A drone's folding propeller has two blades on pivots, held between a hub below and this part above. It carries half of each blade's pull and closes the pivots.

The datum is the rotor's axis. The pivots stand at ±40 mm on one line. Each has an M5 cap screw, 25 mm long with an 8.5 mm head, that goes down through this part and a sleeve of 8 mm outside into the hub. The gap to the hub is 14.2 mm, and the hub's thread is 8 mm deep. Between the pivots the hub has a block 26 mm wide and 42 mm long that supports this part. A rubber disc of 26 mm round each sleeve presses up against it.

Each blade pulls outward with about 4 kN at 4,000 rpm. Balance matters. The part gets wet. We build 1,800 propellers a year.

Half of 4 kN is 2 kN, pulling the two pivots apart. A flat bar carries that in plain tension, so I cut it by laser from 6 mm 6061-T6 sheet, then drill and counterbore it on the mill and anodise it.

The bar is 26 mm wide with round ends, so it covers the rubber discs fully and ends flush with them, 106 mm long in all. The holes are 5.1 mm, close on the screws, because play there would shift a blade and upset the balance.

Each screw head sits in a well of 9 mm, 2 mm deep. With 4 mm of plate and 14.2 mm of gap below the head, the 25 mm screw reaches 6.8 mm into the hub's 8 mm thread. The section left at the well is 118 mm², so the pull gives 17 MPa. The screw bears on 5 × 4 mm, at 100 MPa.

The part in OpenSCAD (millimetres):

```openscad
// Hub plate.

$fn = 96;

PIVOT_Y = 40;
HUB_W = 26;
PLATE_T = 6;
PIVOT_WELL = [9, 2];  // diameter, depth
CLOSE_5 = 5.1;
eps = 0.01;

module hub_bar() {
    hull()
        for (s = [1, -1])
            translate([0, s * PIVOT_Y])
                circle(d = HUB_W);
}

module plate_holes() {
    for (s = [1, -1])
        translate([0, s * PIVOT_Y, 0]) {
            translate([0, 0, -eps])
                cylinder(d = CLOSE_5, h = PLATE_T + 2 * eps);
            translate([0, 0, PLATE_T - PIVOT_WELL[1]])
                cylinder(d = PIVOT_WELL[0], h = PIVOT_WELL[1] + eps);
        }
}

module hub_plate() {
    difference() {
        linear_extrude(PLATE_T)
            hub_bar();
        plate_holes();
    }
}

hub_plate();
```
